An open cabinet door must not swing past 120° in the wind. A stay links the cabinet's threshold to a slotted track on the door. Datum: hinge axis; x along the shut door, y into the cabinet, z up from the threshold's top, in mm.
- Pivot: a hole of 8.3 in the 4 mm threshold, at x 236, y 40 on the wider door and x 229, y 40 on the other.
- Track: at z 8 to 12, with a slot for an 8 mm pin, whose 14 mm head rests on the track and carries the stay's free end. On the shut door the pin stands at y 20, x 686 or 679.
- Catch: if the wind blows the open door shut, the pin runs from the slot's hinge end into a branch, 15 along the door and 13 toward its sheet, and holds the door at 111°.
- On the shut door the sheet's inner face lies at y −5. The foam seal on it is 10 thick and its lower strip reaches up to z 3.
- The stay swings in the 8 mm between threshold and track.
- Load: 150 N at the door's free edge, 793 from the hinge. Fully open, the stay's line passes 116 from the hinge, and in the catch 131.
- Door and stay lift off together, without tools.
- Outdoor cabinet, −45 to +40 °C.
- One for each of two doors: 600 a year.

Pivot and pin are 450 apart on both shut doors, √(450² − 20²) along x and 20 across, so one length serves both. The stay is a flat bar with round ends, 22 × 6, laser-cut from S235 and zinc plated.

When the wind pushes the open door, the stay is in tension: 150 × 793 / 116 = 1.03 kN. The track pulls on the pin 7 mm above the middle of the bar, so the bar also bends. At the hole 14 mm of width is left, and the stress is 1,030 × 7 / 84 + 1,030 / 84 = 98 MPa, about two fifths of yield.

In the catch the stay is pushed instead, with 150 × 793 / 131 = 908 N. Its section has 22 × 6³ / 12 = 396 mm⁴, and it would buckle at π² × 210,000 × 396 / 450² = 4.1 kN.

A thickness of 6 leaves 2 mm of air under the track.

The catch sets the width of 22. There the pin stands 12.1 from the door's sheet and the stay's end reaches 11, which leaves 1.1 mm. A bar of 25 would reach 12.5 and strike the sheet. The end also lies over the seal's lower strip, which stands 3 higher than the stay's underside and would be crushed. The seal's designer is therefore asked to cut the strip's upper edge back by 4 from x 250 to 310, which leaves 1 mm under the stay. The model below doesn't include the seal or its cut.

Both holes are reamed to 8, and the pins are pressed into them. The pivot pin then turns freely in the threshold's 8.3 hole and simply lifts out of it with the door.

The part in OpenSCAD (millimetres):

```openscad
// Door stay. The origin is the middle of the pivot hole, on the underside,
// which lies on the threshold's top; x runs to the sliding pin.

$fn = 96;

STAY_L = 450;
STAY_W = 22;  // in the catch the end clears the door's sheet by 1.1
STAY_T = 6;
STAY_PIN_D = 8;

eps = 0.01;

module slot(a, b, width) {
    hull()
        for (p = [a, b])
            translate(p)
                circle(d = width);
}

difference() {
    linear_extrude(STAY_T)
        slot([0, 0], [STAY_L, 0], STAY_W);
    for (x = [0, STAY_L])
        translate([x, 0, -eps])
            cylinder(d = STAY_PIN_D, h = STAY_T + 2 * eps);
}
```
